- Sits at each end of a magnet rotor. It stops the magnets endways, anchors the tape wound over them, and takes balancing putty.
- Datum: the end face of the rotor's steel stack, 46 mm across, and the shaft axis.
- Shaft seat 28.05 mm; 4 mm of it is free at the front end, 4.5 at the rear.
- The magnets' ends reach from the stack's rim to 54 mm across. Glass tape runs over them at that diameter and 2 mm beyond.
- The stator's bore is 56 mm.
- It must not bridge the magnets' field.
- Balancing may need 5 g·mm at an end, with putty of 2 g/cm³.
- 5,000 rpm, 40,000 a year.

A flat ring with holes straight through suits pressing and sintering, and a non-magnetic stainless steel keeps it from shorting the magnets' ends as plain steel would. The bore is sized to 28 mm afterwards, 0.05 tight on the shaft.

The outside is 54 mm, level with the magnets' crowns, so the tape runs onto the ring without a step. At 4 mm thick it fills the front seat and gives the tape's 2 mm lap full support.

Ten 4 mm holes lie 21 mm from the axis. The steel stack closes one end of each, since they reach no further out than its rim at 23 mm. One hole holds 50 mm³, or 0.1 g of putty, which is 2.1 g·mm. Five neighbours together give 6.8, enough for the 5 asked. There are 5 mm of metal between holes and bore, and 4 mm outside them.

CAD program (CadQuery, mm):

```python
"""Balance ring."""

import cadquery as cq

POLES = 10
ROTOR_BORE = 28
ROTOR_D = 46
MAGNET_T = 4
BALANCE_D, BALANCE_T, BALANCE_HOLE_D, BALANCE_HOLE_AT = ROTOR_D + 2 * MAGNET_T, 4, 4, 21


def make_tube(outside, inside, length):
    return cq.Workplane("XY").circle(outside / 2).circle(inside / 2).extrude(length)


ring = (
    make_tube(BALANCE_D, ROTOR_BORE, BALANCE_T)
    .cut(
        cq.Workplane("XY")
        .polarArray(BALANCE_HOLE_AT, 0, 360, POLES)
        .circle(BALANCE_HOLE_D / 2)  # they take the balancing putty
        .extrude(BALANCE_T)
    )
)

result = ring
```
